Loose screws and chips must not fall into our turbomolecular pump: its blades run 22 mm below the inlet step at 299 m/s. Please design the guard.

It lies on a step in the inlet, where the bore narrows from 100 to 96 mm. A retaining ring of 3.2 mm round wire holds it from above; the ring's groove runs from 0.4 to 3.8 mm above the step.

Stop anything that is 3 mm or more across in every direction. Keep at least 55% of the 96 mm opening free, because every closed part costs pumping speed. The guard sees high vacuum down to 1e-8 mbar and is baked at up to 80 C, so it may not shed particles or trap gas. We build 600 pumps a year.

Open area and hole size pull against each other, so the webs must be thin. Hexagonal holes leave webs of even width: at 2.5 mm across flats and 3 mm pitch, the webs are 0.5 mm and the mesh is 69% open. Only whole holes are cut, which leaves about 65% of the 96 mm opening free. The holes measure 2.9 mm corner to corner, so a 3 mm part stays out.

I use 0.5 mm spring-hard 301 sheet. Its thickness equals the web width, which a laser cuts cleanly, and it suits the groove's height above the step. At 600 a year a die isn't needed. Electropolishing removes the burrs and loose oxide.

The disc is 99.6 mm across, with 0.2 mm play all round. Its solid rim, at least 1.8 mm wide, rests on the step under the wire ring.

The model, in build123d:

```python
"""Inlet screen."""

from math import radians, sin
from build123d import *

INLET_R = 50
SCREEN_T = 0.5
SCREEN_R = 49.8
SCREEN_SEAT_R = 48
MESH_AF = 2.5
MESH_PITCH = 3


def mesh_holes():
    steps = range(-int(INLET_R / MESH_AF), int(INLET_R / MESH_AF) + 1)
    grid = [(MESH_PITCH * i * sin(radians(60)), MESH_PITCH * (j + i % 2 / 2)) for i in steps for j in steps]
    return [p for p in grid if Vector(p).length + MESH_PITCH / 2 < SCREEN_SEAT_R]


cell = RegularPolygon(MESH_AF / 2, 6, major_radius=False).wire()
mesh = Face(Circle(SCREEN_R).wire(), [Pos(x, y) * cell for x, y in mesh_holes()])
with BuildPart() as screen:
    extrude(mesh, amount=SCREEN_T)

result = screen.part
```
